- Two energy chains lie side by side in a steel tray behind a gantry's bridge. This piece keeps them in their lanes as they roll down into the tray. The same piece stands between them and on either outer side.
- Each chain is 70 mm wide and 50 mm high, and its lower long edges are bevelled 3 mm. Their centre lines are 76 mm apart.
- Datum: the edge of the chains' fixed brackets. From there the tray's floor runs on for 1,930 mm to its end, and a chain can lie on all of it.
- The chains' upper runs pass 240 mm over the floor.
- Loads: only the chains' rubbing, with metal dust about.
- The tray is 5 mm mild steel.
- 90 a year.

The gap between the chains settles the thickness. Lanes 76 mm apart less a 70 mm chain leave 6 mm. With 1 mm of play on each side, 4 mm is left for the guide.

At 40 mm high it stands against four fifths of a chain's side, so a link that comes down slightly askew is led in before it reaches the floor. It stays far below the upper run.

The length is 1,900 mm. It reaches the tray's open end and stops 30 mm short of the brackets, where the chain is already held.

That is plain 40 x 4 mm flat bar in S235, sawn to length. It needs no holes or bends, and it welds to the tray with short, flat fillets of 2 mm throat. Their legs are 2.8 mm, so they stay under the chains' 3 mm bevels even where a chain rubs along the guide. A 3 mm throat, with legs of 4.2 mm, would foul the chains.

The part in build123d (millimetres):

```python
"""Oxy chain guide. x = 0 is at the tray's open end, 1,930 from the brackets' edge, and x runs toward the brackets; z = 0 is the tray's floor."""

from functools import cache
from build123d import *

def both(half, about=0):
    return (about - half, about + half)


CHAIN_GUIDE = (1900, 4, 40)


def slab(x, y, z, mode=Mode.ADD):
    """A box between three pairs of limits."""
    with Locations((sum(x) / 2, sum(y) / 2, sum(z) / 2)):
        Box(abs(x[1] - x[0]), abs(y[1] - y[0]), abs(z[1] - z[0]), mode=mode)


def chain_guide(long):
    _, t, high = CHAIN_GUIDE
    with BuildPart() as guide:
        slab((0, long), both(t / 2), (0, high))
    return guide.part


@cache
def make_oxy_chain_guide():
    return chain_guide(CHAIN_GUIDE[0])


result = make_oxy_chain_guide()
```
